- A box beam in a lander's welded titanium frame ends beside a round post. This piece carries the beam's end moment across to the post.
- Datum: the post's axis. The post is 40 mm in diameter.
- The beam runs along y. Its near side face lies at x = −40 mm, and its end at y = 3 mm. It is 60 mm high with 6 mm corner radii.
- A 30 mm rail meets the post along x, at the beam's mid-height.
- At two of the four posts a 30 mm brace comes in too, at 45° to the post and, seen from above, 60° from the x axis on the beam's side of the rail. Its axis meets the post's 20 mm above or below the rail's, level with one of the plates, and leads away from the rail's level.
- Pieces work in pairs, one high and one low on the beam, 43 mm apart. At the rated lift the end moment is 0.74 kN m, a push or pull of 17 kN along y in each.
- Sea water, no upkeep.
- 32 a year.

The 17 kN has to leave a flat beam face and enter a round tube 20 mm away, so a plate in the plane of the force is the direct answer. It is laser-cut from 5 mm grade 2 titanium, the metal of the frame, then tumbled and welded.

Its long edge lies on the beam from y = 3 to 100 mm. Over 97 × 5 mm the shear is 35 MPa. The force is about 25 mm off the post's seam, and this long seam takes the resulting moment at some 55 MPa.

At the post a 20 mm radius fits the tube. The seat is 24 mm of arc, which gives 17 kN / 121 mm² = 141 MPa. It lies at some 45° to the force, so this is about 100 MPa of direct stress and 100 MPa of shear: together they equal 200 MPa, nearly three quarters of the 275 MPa yield. From there a straight edge tapers to a 5 mm end on the beam. At 21.5 mm from the beam's mid-height, a 5 mm plate just stays on the beam's flat side, and clears the rail by 4 mm. The seat ends at a bearing of 102°, where it clears the brace's coped end by only 0.8 mm, so it can't be made much longer.

The model, in CadQuery:

```python
"""Knee plate. The post's axis is at the origin, and the long beam runs along y."""

import math
import cadquery as cq

SIDE = 900
POST_D = 40
BEAM_W = 40
BEAM_END = 3  # beams end this far short of the rail's axis
LONG_BEAM_X = 390
KNEE_T, KNEE_L, KNEE_SEAT = 5, 100, 102  # plates that take a long beam's moments on to its post, and the bearing at which they leave the post


def polar(radius, count, start=0):
    return [(radius * math.cos(math.radians(start + 360 * k / count)), radius * math.sin(math.radians(start + 360 * k / count))) for k in range(count)]


beam = LONG_BEAM_X + BEAM_W / 2 - SIDE / 2
foot = 180 - math.degrees(math.asin(BEAM_END / (POST_D / 2)))  # bearing at which the plate's end meets the post
plate = (
    cq.Workplane("XY")
    .moveTo(beam, BEAM_END)
    .lineTo(*polar(POST_D / 2, 1, foot)[0])
    .threePointArc(polar(POST_D / 2, 1, (foot + KNEE_SEAT) / 2)[0], polar(POST_D / 2, 1, KNEE_SEAT)[0])
    .lineTo(beam + KNEE_T, KNEE_L)
    .lineTo(beam, KNEE_L)
    .close()
    .extrude(KNEE_T / 2, both=True)
)

result = plate
```
